- Closes a 3 bar sprayer tank and carries its air pump. Datum z = 0: the plane that presses on the neck's O-ring (60 × 5 mm).
- Tank neck: 57.3 mm bore up to z = −9.1, thread pitch 6, 61.4 mm major diameter, 15° flanks. Above it, a 45° conical seat opens to 82 mm.
- PP barrel: 43 mm outside, upper end at z = −30.
- Piston ring, 37.0 mm across, passes through from above.
- Pump cap: rests at z = 15, with two keys 6.6 wide and 3.2 deep. Square to them are two slots, 16.6 long, 25.5 to 29.6 mm from the axis. In each, a barb 7 wide reaches in to 27.7 mm, its flat top at z = 18.
- Loads: 1.0 kN upward on the thread, 367 N from the cap.
- The cap opens without tools.
- Pressure escapes before the thread lets go.
- 100,000 yearly.

One PP moulding does the sealing, hanging and holding, and PP welds to the barrel. A socket 10 mm deep takes the barrel's end. The throat above it is 37.26 mm, so the piston ring passes unsqueezed.

The outside thread has two turns, 61 mm over the crests, and is formed by split mould halves. It overlaps the neck by 1.85 mm a side. The neck ring's seat is slightly wider than the thread, so one unsplit steel can form it and draw off over the thread.

Two flat slots on opposite sides, 17 mm wide and cut to 27.4 mm from the axis, cross the thread and leave four fifths of its length. The ring comes free after about 1.3 mm of lift, while the thread still holds for some 15 mm, and the air leaves through the slots. Inside the neck's bore they open 28 mm², which empties the tank in about 2 s, and they leave 1.9 mm of wall. A single slot, 2.5 mm wide and cut to 27.9 mm, is too small for that. It leaves 2.5 × 0.75 = 1.9 mm², and choked air passes at 0.2 l/s per mm². Two and a half turns take about 5 s, after which the 6.4 litres of air in an emptied tank would still stand at 4 × e^(−0.2 × 1.9 × 5 / 6.4) − 1 = 2.0 bar, and throw the pump out of the 57.3 mm bore with some 0.5 kN.

Two spring tabs, 16 × 1.9 mm, rise through the cap. A window in each catches a barb. Beside the windows they carry 367 / (2 × 8.4 × 1.9) = 11.5 MPa in tension. Pinched inward, they release the cap.

The model, in FreeCAD:

```python
"""Pump head."""

import FreeCAD as App
import Part
from FreeCAD import Vector
from math import radians, sqrt, tan

DRAFT = 0.6
WALL = 2.5
SLOPE = tan(radians(DRAFT))
NECK_THREAD = (57, 61, 6, 2, 15, 2)
NECK_RING = (60, 5)
NECK_GLAND = 0.85
TANK_WALL = 4.5
NECK_R = 33
FUNNEL_Z = 341.5
SEAT_SKIM = 0.3
SEAT_APEX = FUNNEL_Z + (TANK_WALL - SEAT_SKIM) * sqrt(2) - NECK_R  # of the seat's 45 degree cone
SEAT_Z = SEAT_APEX + NECK_THREAD[1] / 2
BORE, BARREL_WALL, BARREL_SOCKET = 36, 3.5, 10  # the barrel bears the tank's pressure from outside
LEAD_IN = 2
LEAD_ANGLE = 20
BARREL_MOUTH = BORE + 2 * LEAD_IN * tan(radians(LEAD_ANGLE))
FLANGE_Z = SEAT_Z + NECK_GLAND * NECK_RING[1] / (2 - sqrt(2))
HEAD_DEPTH, HEAD_THREAD_Z, HEAD_FLANGE, COLLAR_H = 30, -27, 3.4, 15
HEAD_SEAT = (-6, 0.25)  # the neck ring's seat: wider than the thread, so that one unsplit steel forms it
CAP_T = 3
KEY_W = 7
KEY_H = 3.2
TAB_Y = 29.4
TAB_T = 1.9
TAB_W = 16
TAB_SLIT = 1.5
TAB_TOP = 26
CAP_BARB_W = 7
TAB_WINDOW_H = 5.6
TAB = ((TAB_Y - TAB_T - 0.2, HEAD_FLANGE), (TAB_Y, HEAD_FLANGE), (TAB_Y, TAB_TOP - 1.5), (TAB_Y - 0.7, TAB_TOP), (TAB_Y - TAB_T + 0.1, TAB_TOP))
BARREL_D = BORE + 2 * BARREL_WALL


def turned(*points):
    """Revolves a half section of (radius, height) points."""
    section = Part.makePolygon([Vector(0, r, z) for r, z in points + points[:1]])
    return Part.Face(section).revolve(Vector(0, 0, 0), Vector(0, 0, 1), 360)


def cored(d, z0, z1):
    """A cored hole, d across at z0, that widens by its draft toward z1."""
    return turned((0, z0), (d / 2, z0), (d / 2 + SLOPE * abs(z1 - z0), z1), (0, z1))


def helix(thread):
    """One turn of a thread, from z = 0."""
    root, crest, pitch, width, flank, _ = thread
    inner, outer, tip = root / 2 - 0.1, crest / 2, width / 2
    foot = tip + (outer - inner) * tan(radians(flank))
    path = Part.Wire(Part.makeHelix(pitch, pitch, root / 2))
    profile = Part.makePolygon([
        Vector(inner, 0, -foot), Vector(outer, 0, -tip), Vector(outer, 0, tip), Vector(inner, 0, foot), Vector(inner, 0, -foot),
    ])
    return path.makePipeShell([profile], True, True)


# Screws into the neck. Its throat centres the piston, and passes the ring unsqueezed to the barrel's lead-in; z = 0 under the flange
root, head, throat, mouth = NECK_THREAD[0] / 2, NECK_THREAD[1] / 2, BARREL_MOUTH / 2 - 0.1, -HEAD_DEPTH - BARREL_SOCKET
flange, sleeve = head + FLANGE_Z - SEAT_Z - 0.3, BARREL_D / 2 + WALL
low, high = HEAD_SEAT
part = turned(
    (0, mouth), (sleeve, mouth), (sleeve + 0.3, -HEAD_DEPTH - 1.5), (root, -HEAD_DEPTH + 2), (root, -8), (head + 0.1, low), (head + 0.2, -0.1),
    (flange, high), (flange, 2.6), (head, HEAD_FLANGE), (head, COLLAR_H - 0.6), (head - 0.6, COLLAR_H), (0, COLLAR_H),
)
part = part.cut(turned(
    (0, COLLAR_H), (head - 3, COLLAR_H), (head - 3.3, -3.5), (root - 3, -7), (root - 3.4, 4 - HEAD_DEPTH), (root - 4.6, 3 - HEAD_DEPTH),
    (throat + 1.4, 2.8 - HEAD_DEPTH), (throat, 0.5 - HEAD_DEPTH), (throat, -HEAD_DEPTH), (0, -HEAD_DEPTH),
))
part = part.cut(cored(BARREL_D, -HEAD_DEPTH, mouth))

turn = helix(NECK_THREAD)
for k in range(NECK_THREAD[5]):
    part = part.fuse(turn.translated(Vector(0, 0, HEAD_THREAD_Z + (k + 0.5) * NECK_THREAD[2])))

# Tabs with a window each: pinched together, they let the cap go
gap = TAB_W + 2 * TAB_SLIT
part = part.cut(Part.makeBox(gap, 2 * flange, TAB_TOP, Vector(-gap / 2, -flange, HEAD_FLANGE)))
section = Part.makePolygon([Vector(-TAB_W / 2, y, z) for y, z in TAB + TAB[:1]])
tab = Part.Face(section).extrude(Vector(TAB_W, 0, 0))
part = part.fuse(tab).fuse(tab.mirror(Vector(0, 0, 0), Vector(0, 1, 0)))
window = CAP_BARB_W + 0.6
part = part.cut(Part.makeBox(
    window, 2 * flange, TAB_WINDOW_H,
    Vector(-window / 2, -flange, COLLAR_H + CAP_T + 0.1 - TAB_WINDOW_H),
))

# notches for the cap's keys
part = part.cut(Part.makeBox(
    2 * flange, KEY_W, 2 * KEY_H + 0.4,
    Vector(-flange, -KEY_W / 2, COLLAR_H - KEY_H - 0.2),
))

# two flat slots vent the tank before the thread lets go
for y in (head, -head):
    part = part.cut(Part.makeBox(
        17, 6.2, 2 * (HEAD_DEPTH - 9),
        Vector(-17 / 2, y - 6.2 / 2, -HEAD_DEPTH - (HEAD_DEPTH - 9)),
    ))

result = part.removeSplitter()
Part.show(result)
```
